Satellite antennas on our drone sit in round heads on top of thin masts. This part is the floor of the head and its joint with the mast.

Take z = 0 at the lower rim of the head's cap, on the mast's axis. The cap is 81.8 mm wide inside at the rim. The antenna is on a round plate, 78 mm across and 1.2 thick, whose underside must lie at z = 4. Plate and cap have three screw positions on a radius of 31 mm, 120 degrees apart; 2.2 mm tapping screws come from below, through the plate and into the cap. The mast is a tube, 18 mm outside and 14 inside, ending at z = -8. A 1.8 mm antenna lead goes down inside it.

Antenna and cap weigh about 60 g, and landings reach 3 g. The head lives in sun and rain from -20 to 60 °C. Make 400 a year.

Sun and rain choose the material: ASA keeps its strength and colour outdoors. Moulding gives a thin, closed surface in one step.

The floor is a dish of 80.6 mm diameter and 1.5 thick, which leaves 0.6 mm to the cap all round. Toward the mast it curves down with a radius of 8 mm and meets the tube's outside flush at z = -8, so there is no sharp corner outside between dish and mast. Below that a hollow spigot, 13.8 mm across and 12 long, is bonded into the mast; the lead runs down through it. The spigot's root is a sharp inside corner, but it bears little: at 3 g, head and floor (about 70 g) push with 2.1 N some 15 mm above it, which on a section modulus of 161 mm³ gives 0.2 MPa, and ASA bears about 40. The wall stays near 1.5 mm from dish to spigot, so it cools evenly.

Three bosses reach z = 4 and carry the antenna's plate clear of the dish. A 5 mm recess, 2 deep, sinks each screw's head from below. Screws through base and plate into the cap hold all three together. The spigot tapers slightly for release.

The model, in FreeCAD:

```python
"""Antenna base."""

import math
import FreeCAD as App
import Part
from FreeCAD import Vector

CLEAR = {2.2: 2.4, 2.5: 2.9, 3: 3.4, 4: 4.5}  # clearance holes, ISO 273
MAST_D = 18
MAST_BORE = 14
MAST_FLARE = 8
HEAD_D = 85
RADOME_WALL = 1.6
DISH_T = 1.5
HEAD_SCREW_R = 31
DISH_BOSS_H = 4
BOSS_ROOT = 0.5
DISH_SPIGOT = 12
DISH_R = HEAD_D / 2 - RADOME_WALL - 0.6


def funnel(depth, radius, top):
    """Half the section of the antenna's base, solid, at that depth inside its spigot, flare and dish."""
    spigot, neck, flare = MAST_BORE / 2 - 0.1 - depth, depth - MAST_FLARE, MAST_D / 2 + MAST_FLARE
    bend = MAST_FLARE + depth
    waist = Vector(flare - math.sqrt(bend ** 2 - depth ** 2), 0, neck)
    rim = Vector(flare, 0, depth)
    middle = Vector(flare - bend * math.sqrt(0.5), 0, -MAST_FLARE + bend * math.sqrt(0.5))
    outline = Part.makePolygon([
        waist,
        Vector(spigot, 0, neck),
        Vector(spigot - 0.12, 0, -MAST_FLARE - DISH_SPIGOT),
        Vector(0, 0, -MAST_FLARE - DISH_SPIGOT),
        Vector(0, 0, top),
        Vector(radius, 0, top),
        Vector(radius, 0, depth),
        rim,
    ])
    arc = Part.Arc(rim, middle, waist).toShape()
    return Part.Face(Part.Wire(outline.Edges + [arc]))


base = funnel(0, DISH_R, DISH_T).revolve(Vector(0, 0, 0), Vector(0, 0, 1), 360)
base = base.cut(funnel(DISH_T, 2 * DISH_R, DISH_BOSS_H).revolve(Vector(0, 0, 0), Vector(0, 0, 1), 360))

screws = [
    Vector(HEAD_SCREW_R * math.cos(math.radians(a)), HEAD_SCREW_R * math.sin(math.radians(a)), 0)
    for a in (90, 210, 330)
]
base = base.fuse([Part.makeCone(4.1, 4, DISH_BOSS_H, p) for p in screws]).removeSplitter()
roots = [
    e for e in base.Edges
    if isinstance(e.Curve, Part.Circle) and e.Curve.Radius < 5 and abs(e.CenterOfMass.z - DISH_T) < 0.1
]
base = base.makeFillet(BOSS_ROOT, roots)
base = base.cut([Part.makeCylinder(2.5, 2, p) for p in screws])
base = base.cut([Part.makeCylinder(CLEAR[2.2] / 2 + 0.1, DISH_BOSS_H, p) for p in screws])

result = base.removeSplitter()
Part.show(result)
```
